- Sits inside a robot's torso column and takes either a mini PC or a controller board; the same part must do for both.
- Datum: middle of the shelf's top face; x across, y fore and aft.
- Column: four upright rails, 20 mm square. Their inner faces are at x ±80, their middles at y ±50. One M4 bolt passes through each rail along x, 18 mm below the datum.
- PC: 117 x 112 mm, 0.65 kg, M4 threads on a 75 mm square, screwed from below.
- Board: 140 x 110 mm on 8 mm spacers, M3 screws from above at x ±65, y ±50.
- Both need air from below. Cables run past and have to be tied somewhere.
- 50 a year, indoors.

A flat plate would need brackets to reach the bolts. A channel brings its own: 3 mm 5052 sheet, laser cut and bent twice, with flanges 28 mm deep that lie against the rails at x ±80. Four 4.5 mm holes in them take the bolts. At 120 mm long, the shelf covers both rails of each side.

One hole pattern serves both uses. Four 4.5 mm holes on the 75 mm square let the PC's screws through, and four M3 threads at 130 x 100 mm take the board. A 50 mm hole in the middle lets air up.

Weight hardly matters: 6.4 N in the middle of a 160 mm span gives 256 N mm, about 2.4 MPa beside the air hole. The thickness is there for the M3 threads, which get six turns.

Five 4.5 mm holes in each flange, 14 mm apart, hold cable ties.

CAD program (FreeCAD, mm):

```python
"""Shelf. Takes the computer (VESA 75) or the controller board."""

import FreeCAD as App
import Part
from FreeCAD import Vector

CLEAR = {2.5: 2.9, 3: 3.4, 4: 4.5, 5: 5.5, 6: 6.6}  # clearance holes
BOARD_INSET = 5
RAIL = 20
RAIL_X = 90
RAIL_Y = 50
FRAME_Y = RAIL_Y + RAIL / 2
SHEET = 3  # folded aluminium, bent at a radius of its thickness
SHELF_FLANGE = 28
SHELF_SCREW = -18
VESA = 75
TIE_HOLES, TIE_PITCH, TIE_D = 5, 14, 4.5
CONTROL_W, CONTROL_L = 140, 110
X = Vector(1, 0, 0)
Z = Vector(0, 0, 1)


def grid(wide, long, x=0, y=0):
    return [(x + i * wide / 2, y + j * long / 2) for i in (-1, 1) for j in (-1, 1)]


def bends(shape, z):
    """The two long edges at height z."""
    return [e for e in shape.Edges if abs(e.CenterOfMass.y) < 1e-4 and abs(e.CenterOfMass.z - z) < 1e-4]


def hole_down(x, y, radius):
    """A drill through the top sheet."""
    return Part.makeCylinder(radius, SHEET + 2, Vector(x, y, -SHEET - 1), Z)


def hole_across(y, radius):
    """A drill through both flanges."""
    return Part.makeCylinder(radius, 2 * SHELF_X + 2, Vector(-SHELF_X - 1, y, SHELF_SCREW), X)


SHELF_X = RAIL_X - RAIL / 2
CONTROL_SCREWS = grid(CONTROL_W - 2 * BOARD_INSET, CONTROL_L - 2 * BOARD_INSET)

shelf = Part.makeBox(2 * SHELF_X, 2 * FRAME_Y, SHELF_FLANGE, Vector(-SHELF_X, -FRAME_Y, -SHELF_FLANGE))
shelf = shelf.cut(Part.makeBox(2 * (SHELF_X - SHEET), 2 * FRAME_Y + 2, SHELF_FLANGE,
                               Vector(-SHELF_X + SHEET, -FRAME_Y - 1, -SHELF_FLANGE - SHEET)))
shelf = shelf.makeFillet(SHEET, bends(shelf, -SHEET))
shelf = shelf.makeFillet(2 * SHEET, bends(shelf, 0))

holes = [hole_down(x, y, CLEAR[4] / 2) for x, y in grid(VESA, VESA)]
holes += [hole_down(x, y, 3 / 2) for x, y in CONTROL_SCREWS]
holes.append(hole_down(0, 0, 25))  # air
holes += [hole_across(side * RAIL_Y, CLEAR[4] / 2) for side in (-1, 1)]
holes += [hole_across((i - (TIE_HOLES - 1) / 2) * TIE_PITCH, TIE_D / 2) for i in range(TIE_HOLES)]

result = shelf.cut(holes)
Part.show(result)
```
